One of these stands at each side of a toy robot's chest and joins shoulder, chest and hip; 40,000 are needed a year. Taking the middle of the chest's front edge as datum, it must accept 4.7 mm snap pegs or pins, all pointing across the robot, from a chest plate at 16 mm above and below, a shoulder beam at 40 mm above, a hip plate at 25.6 mm back and 59.2 mm below, and a cross beam at 32 mm back and 64 mm below, each neighbour being 7.8 mm thick with holes on an 8 mm pitch. The chest covers lie 3.9 mm ahead of the datum and turn back by 53.1 degrees at 42 mm above and below it, and a child may lift the whole 8 N robot by this one piece.

The hip cross beam lies 32 mm back and 24 mm below the hole at −40. That is a 3-4-5 triangle with a 40 mm long side, so a limb bent by 53.1 degrees reaches it in exactly five 8 mm steps. The hip plate's pin falls on the fourth.

The rail therefore has eleven holes upright, five down the lower limb and three up a shorter upper one, which follows the covers' slope. It is 7.8 mm wide and thick, like its neighbours.

Lifted by the rail, the robot's 8 N act 32 mm from the lower bend. The weakest section is at a V groove just above that bend, 7.0 × 5.4 mm: 256 N mm over 34 mm³ is about 8 MPa, which is little for ABS.

I injection mould it flat. Sides and holes taper both ways from the middle plane, so the piece is symmetrical and one mould serves left and right. Two such grooves, up to 1.2 mm deep, cross it midway between holes.

CAD program (build123d, mm):

```python
"""Chest rail, lying flat: x points back, y up and z across the robot. The middle hole of its upright is the brief's datum."""

import math
from functools import cache
from build123d import *

PITCH = 8
BEAM = 7.8
HALF = BEAM / 2
HOLE = 4.8
RECESS_D, RECESS = 5.6, 0.5  # seat of a pin's collar or lip
RAMP = 35  # of a lip, and of the ledge behind which it catches: 15 to 20 N pull a pin or a peg
HOLE_DRAFT = 0.01  # of radius for each mm from a hole's middle
DRAFT = 0.7
SLOPE = math.tan(math.radians(DRAFT))
DRUM_D = 39
BELT_BEND_D = DRUM_D - 1.4  # of the robot's tracks, on whose height the hip's depends
BELT_T = 1.4
RIB_H = 0.8
AXLE_Z = BELT_BEND_D / 2 + BELT_T + RIB_H
TOP_Z = AXLE_Z + 5 * PITCH
GEAR_MODULE = 1
GEAR_TEETH = (12, 36)
DRIVE_Z = TOP_Z + GEAR_MODULE * sum(GEAR_TEETH) / 2
HIP_Z = DRIVE_Z + 2 * PITCH
RAIL_Y, RAIL_LOW, RAIL_HOLES = -32, HIP_Z + 3 * PITCH, 11
RAIL_HIGH = RAIL_LOW + (RAIL_HOLES - 1) * PITCH
RAIL_BEND = math.degrees(math.atan2(4, 3))
RAIL_RUN, RAIL_RISE = math.sin(math.radians(RAIL_BEND)), math.cos(math.radians(RAIL_BEND))
RAIL_TOP_HOLES, RAIL_FOOT_HOLES = 3, 5
RAIL_SEAMS, SEAM = (-4.5 * PITCH, -0.5 * PITCH), 0.4  # from the rail's middle; a seam's depth
CHEST_Z = (RAIL_LOW + RAIL_HIGH) / 2
Z = Vector(0, 0, 1)


def turned(*points):
    """A solid of revolution about z, from (radius, z) points."""
    with BuildPart() as solid:
        with BuildSketch(Plane.XZ):
            Polygon(*points, align=None)
        revolve(axis=Axis.Z)
    return solid.part


def prism(outline, start, end, taper=DRAFT):
    """An outline that stands at z = start and narrows toward z = end."""
    with BuildPart() as solid:
        with BuildSketch(Plane.XY.offset(start)):
            add(outline)
        extrude(amount=end - start, dir=Z)
        walls = [face for face in solid.faces() if abs(face.normal_at().Z) < 0.5]
        draft(walls, Plane((0, 0, start), z_dir=(0, 0, end - start)), taper)
    return solid.part


def slab(outline, low=-HALF, high=HALF, parting=0, taper=DRAFT):
    """An outline drafted both ways from its parting."""
    with BuildPart() as solid:
        add([prism(outline, parting, high, taper), prism(outline, parting, low, taper)])
    return solid.part


def cut_at(points, tool, rotation=(0, 0, 0)):
    with Locations(*points):
        add(tool, rotation=rotation, mode=Mode.SUBTRACT)


def row(count, start=None):
    start = -(count - 1) * PITCH / 2 if start is None else start
    return [start + k * PITCH for k in range(count)]


@cache
def pin_hole(far=0.1):
    """A hole through a beam, drafted from its middle, with a ramped recess at each end; far carries the upper recess on, past the beam's face."""
    r, seat, ledge = HOLE / 2, RECESS_D / 2, HALF - RECESS
    throat = ledge - (seat - r) / math.tan(math.radians(RAMP))
    mouth = r + HOLE_DRAFT * throat
    bore = [(seat, -ledge), (mouth, -throat), (r, 0), (mouth, throat), (seat, ledge)]
    return turned((0, -4), (seat + 0.03, -4), *bore, (seat + 0.03 + SLOPE * far, HALF + far), (0, HALF + far))


def seam(depth):
    """A V groove along z."""
    with BuildPart() as groove:
        with BuildSketch():
            RegularPolygon(depth, 4)
        extrude(amount=PITCH, both=True)
    return groove.part


def rail_holes():
    """The chest rail's holes from its foot up, as (y, z) in the robot's own axes: y points back, and z up from the ground."""
    foot = [(RAIL_Y + k * PITCH * RAIL_RUN, RAIL_LOW - k * PITCH * RAIL_RISE) for k in range(RAIL_FOOT_HOLES, 0, -1)]
    top = [(RAIL_Y + k * PITCH * RAIL_RUN, RAIL_HIGH + k * PITCH * RAIL_RISE) for k in range(1, RAIL_TOP_HOLES + 1)]
    return foot + [(RAIL_Y, z) for z in row(RAIL_HOLES, RAIL_LOW)] + top


@cache
def make_chest_rail():
    holes = [(y - RAIL_Y, z - CHEST_Z) for y, z in rail_holes()]
    bends = [holes[0], holes[RAIL_FOOT_HOLES], holes[-RAIL_TOP_HOLES - 1], holes[-1]]
    with BuildPart() as rail:
        add(slab(Face(Wire.make_polygon(bends, close=False).offset_2d(HALF))))
        cut_at(holes, pin_hole())
        for y in RAIL_SEAMS:
            cut_at([(0, y, z) for z in (-HALF, HALF)], seam(SEAM), (0, 90, 0))
            cut_at([(x, y) for x in (-HALF, HALF)], seam(3 * SEAM))
    return rail.part


result = make_chest_rail()
```
